A camera drone carries two battery packs, 3.8 kg together, and a power board low in its body. This part is the floor under them. Datum: centreline, front face of the bulkhead behind; y runs forward.

- Side walls: 3 mm plywood, inner faces at x = ±88.5; they may be slotted.
- Packs: each 63 x 190 mm, side by side at x = ±32, from y = 153.5 to 343.5. A 3 mm pad lies ahead of them.
- Two bought straps, 20 x 1.5 mm, go round both packs and under the floor.
- Board: on M3 studs at 114 x 78 mm, centred at y = 49.5.
- The body's skin lies 15 mm below the packs. Two foam cushions, 96 mm across and 70 mm along, fill the gap under this part, centred at y = 148.5 and 248.5.
- Loads: 3 g in flight; 33 g downward on landing, 1,230 N from the packs. Other parts stop them fore and aft.
- Damp air.
- 150 a year.

On landing the packs press with 1,230 N. The front cushion lies under their middle and sees 0.18 MPa if it takes all of it. The floor therefore mostly spreads load, and I choose 3 mm plywood for that. It leaves 12 mm for the cushions. Laser cutting gives the outline, slots and holes in one pass; varnish keeps damp out.

The sheet is 177 mm wide, to fill the space between the walls, and 346.4 mm long, from the bulkhead to the front of the pad. Three tabs per side, each 30 mm long, pass through the 3 mm walls and end flush outside. They locate the tray and carry flight loads.

Two pairs of strap slots, 25 x 4 mm, start exactly at the packs' outer sides, so the straps pull straight down. They lie 50 mm either side of the packs' middle. Under the board, a 90 x 60 mm opening saves weight and leaves the four 3.4 mm stud holes in solid sheet.

The model, in CadQuery:

```python
"""Battery tray. y = 0 lies 83.5 mm ahead of the front face of the bulkhead behind; z = 0 is the tray's upper face."""

import cadquery as cq

PLY = 3
SLOT = PLY + 0.2
M3_CLEAR = 3.4
KEEL_X = 90
BAY_X = KEEL_X - PLY / 2
BULKHEAD_Y = (285, -85, -356)
TRAY_TABS = (-40, 80, 190)
TAB_W = 30
PACK_SIZE, PACK_X, PACK_Y = (63, 190, 76), 32, 165
PACK_PAD = (126, 50, 3)
STRAP_Y = (PACK_Y - 50, PACK_Y + 50)
STRAP_W = 20
POWER_Y = -34
POWER_PITCH = (114, 78)


def corners(pitch, x=0, y=0):
    return [(x + a * pitch[0] / 2, y + b * pitch[1] / 2) for a in (1, -1) for b in (1, -1)]


front, rear = PACK_Y + PACK_SIZE[1] / 2 + PACK_PAD[2], BULKHEAD_Y[1] + SLOT / 2
strap_x = PACK_X + PACK_SIZE[0] / 2 + 2

power_window = (
    cq.Workplane("XY")
    .box(90, 60, PLY, centered=(True, True, False))
    .edges("|Z")
    .fillet(15)
    .translate((0, POWER_Y, -PLY))
)

tray = (
    cq.Workplane("XY")
    .moveTo(0, (front + rear) / 2)
    .rect(2 * BAY_X, front - rear)
    .extrude(-PLY)
    .pushPoints([(0, y) for y in TRAY_TABS])
    .rect(2 * KEEL_X + PLY, TAB_W)
    .extrude(-PLY)
    .pushPoints([(x, y) for x in (-strap_x, strap_x) for y in STRAP_Y])
    .slot2D(STRAP_W + 5, 4, 90)
    .cutBlind(-PLY)
    .pushPoints(corners(POWER_PITCH, y=POWER_Y))
    .circle(M3_CLEAR / 2)
    .cutBlind(-PLY)
    .cut(power_window)
)

result = tray
```
